This part is the middle of a small servo motor's body. It holds the stator, joins the front flange to the rear housing and carries the stator's heat forward. Positions run from its front end.

- Flange and housing shoulders are 59 mm apart. Each has a spigot 51.96 mm across that reaches 3 mm in.
- The stator is 51.96 mm across and lies from 5.5 to 53.5 mm. It is bonded in from the rear and needs a positive stop at its front.
- Three M3 screws pass lengthwise at radius 24.5 mm, at 30, 150 and 270 degrees, and clamp the body with 5 kN in all.
- A 2 mm wide key at each end of the stator reaches radius 26.45 mm, at 90 degrees.
- Peak torque on the stator is 0.99 N m.
- The outside must not stand proud of the flange's neck, 56 mm across where it meets the tube.
- Dry indoor air, housing up to about 75 °C.
- 10,000 a year.

Screws and keys need passages along the whole length, so the section is constant and suits an extrusion. I take 6063-T6, sawn to length, faced, bored and anodised black. It conducts heat well.

The outside is 55.5 mm. The raw bore is 51.4 mm, with three channels of 3.6 mm for the screws and a groove 2.2 mm wide for the keys. A shallow groove also runs along the outside.

The bore is turned to 52 mm from both ends: 3.5 mm deep at the front for the spigot, and from the rear up to 5.5 mm. The 2 mm land left between them stands 0.3 mm in and stops the stator. Play on stator and spigots is 0.04 mm across.

The wall is 1.75 mm, and 1.15 mm at the key groove and at the groove outside. With 0.3 mm lead-ins, the end faces carry the 5 kN at about 20 MPa.

The part in CadQuery (millimetres):

```python
"""Body tube. z runs rearward from the motor's mounting face, so the tube's front end lies at z = 16.5."""

import math
import cadquery as cq

TUBE_D, TUBE_FRONT, TUBE_REAR = 55.5, 16.5, 75.5
GROOVE_ANGLE, GROOVE_W, GROOVE_DEPTH = 170, 2, 0.6
TUBE_BORE, TUBE_RAW_BORE = 52, 51.4
SPIGOT_L = 3
TIE_R = 24.5
TIE_ANGLES = (30, 150, 270)
TIE_CHANNEL_D = 3.6
KEY_ANGLE = 90
KEY_W = 2
KEY_R = 26.45
KEY_PLAY = 0.1
STACK_FRONT = 22
TUBE_L = TUBE_REAR - TUBE_FRONT


def polar(radius, degrees):
    return radius * math.cos(math.radians(degrees)), radius * math.sin(math.radians(degrees))


TUBE_FRONT_BORE = [(TUBE_BORE / 2 + 0.3, TUBE_FRONT), (TUBE_BORE / 2, TUBE_FRONT + 0.3), (TUBE_BORE / 2, TUBE_FRONT + SPIGOT_L + 0.5), (TUBE_RAW_BORE / 2 - 0.2, TUBE_FRONT + SPIGOT_L + 0.5)]
TUBE_REAR_BORE = [(TUBE_BORE / 2 + 0.3, TUBE_REAR), (TUBE_BORE / 2, TUBE_REAR - 0.3), (TUBE_BORE / 2, STACK_FRONT), (TUBE_RAW_BORE / 2 - 0.2, STACK_FRONT)]

# The extrusion: a groove outside; inside, three channels for the tie screws and a groove for the stator's keys.
tube = (
    cq.Workplane("XY", origin=(0, 0, TUBE_FRONT))
    .circle(TUBE_D / 2)
    .circle(TUBE_RAW_BORE / 2)
    .extrude(TUBE_L)
)
tie_channels = (
    cq.Workplane("XY", origin=(0, 0, TUBE_FRONT))
    .pushPoints([polar(TIE_R, a) for a in TIE_ANGLES])
    .circle(TIE_CHANNEL_D / 2)
    .extrude(TUBE_L)
)
groove = (
    cq.Workplane("XY", origin=(0, 0, TUBE_FRONT))
    .pushPoints([polar(TUBE_D / 2 - GROOVE_DEPTH + GROOVE_W / 2, GROOVE_ANGLE)])
    .circle(GROOVE_W / 2)
    .extrude(TUBE_L)
)
key_groove = (
    cq.Workplane("XY", origin=(KEY_R + 1.5 * KEY_PLAY - 3 / 2, 0, TUBE_FRONT))
    .box(3, KEY_W + 2 * KEY_PLAY, TUBE_L, centered=(True, True, False))
    .edges("|Z")
    .fillet(0.4)
    .rotate((0, 0, 0), (0, 0, 1), KEY_ANGLE)
)
tube = tube.cut(tie_channels).cut(groove).cut(key_groove)

for bore in (TUBE_FRONT_BORE, TUBE_REAR_BORE):
    tube = tube.cut(
        cq.Workplane("XZ")
        .polyline([*bore, (bore[-1][0], bore[0][1])])
        .close()
        .revolve(360, (0, 0, 0), (0, 1, 0))
    )

result = tube
```
